- Closes the back of a stage light and carries its controls and four cable entries.
- Datum: panel centre, x across, z up.
- Seat in the housing: 120.6 mm across, 1 mm deep, open inside to a radius of 56. M4 threads at (±44, ±33).
- A control board stands 8 mm behind the panel on M3 pillars at (±31.5, 10). It covers x = ±46, z = -21 to 27. Its display, 50.3 × 19 mm at (0, 10), ends at the panel's inner face. Four 6.8 mm buttons at z = -12, x = ±7.35 and ±22.05, come through.
- Two signal cords enter by PG7 glands (12.5 mm thread, locknut 18 across flats), two mains cords by PG9 (15.2 mm, locknut 22). Cords must pass the board's edges.
- Someone may pull a cord with 60 N.
- Indoors; 20,000 a year.

The main question is where the glands go. The board fills the middle, so the signal glands sit above it at (±14, 34) and the mains glands below at (±15, -31.5). Their cords then run straight past the board's edges, and mains stays apart from signal. The locknuts clear each other by at least 4 mm and stay well inside the 56 mm opening.

Steel DC01, 1 mm thick, fills the seat flush and takes the pull on the cords at low cost. The disc is 120 mm across, 0.3 mm clear all round.

Gland holes are 0.2 mm over the thread. The display window is 51.5 × 20.2 mm, 0.6 mm clear on each side, and the button holes are 7.8 mm, so a slightly shifted board doesn't jam a key.

The narrowest web, from a screw hole to the rim, is 2.75 mm, so one stroke can pierce and blank the panel. It is then tumbled to take off the burrs and powder coated.

The model, in CadQuery:

```python
"""Rear panel, drawn flat: y here is the brief's z, and the inner face lies on z = 0."""

import cadquery as cq

M3_HOLE = 3.4
M4_HOLE = 4.5
SHEET = 1
PANEL_R = 60
PANEL_SCREWS = [(x, z) for x in (-44, 44) for z in (-33, 33)]
DMX_GLANDS, MAINS_GLANDS = [(-14, 34), (14, 34)], [(-15, -31.5), (15, -31.5)]
PG7_D = 12.5
PG9_D = 15.2
DISPLAY_W = 50.3
DISPLAY_H = 19
DISPLAY_Z = 10
KEYS = [(14.7 * (k - 1.5), -12) for k in range(4)]
KEY_D = 6.8
CONTROL_SCREWS = [(-31.5, DISPLAY_Z), (31.5, DISPLAY_Z)]
WINDOW_W, WINDOW_H, WINDOW_R = DISPLAY_W + 1.2, DISPLAY_H + 1.2, 0.5
PANEL_HOLES = [(PANEL_SCREWS, M4_HOLE), (CONTROL_SCREWS, M3_HOLE), (DMX_GLANDS, PG7_D + 0.2), (MAINS_GLANDS, PG9_D + 0.2), (KEYS, KEY_D + 1)]


def disc(radius, thickness, holes):
    """A disc with round holes, given as (places, diameter)."""
    part = cq.Workplane("XY").circle(radius).extrude(thickness)
    for places, d in holes:
        part = part.cut(cq.Workplane("XY").pushPoints(places).circle(d / 2).extrude(thickness))
    return part


window = (
    cq.Workplane("XY")
    .center(0, DISPLAY_Z)
    .rect(WINDOW_W, WINDOW_H)
    .extrude(SHEET)
    .edges("|Z")
    .fillet(WINDOW_R)
)

panel = disc(PANEL_R, SHEET, PANEL_HOLES).cut(window)

result = panel
```
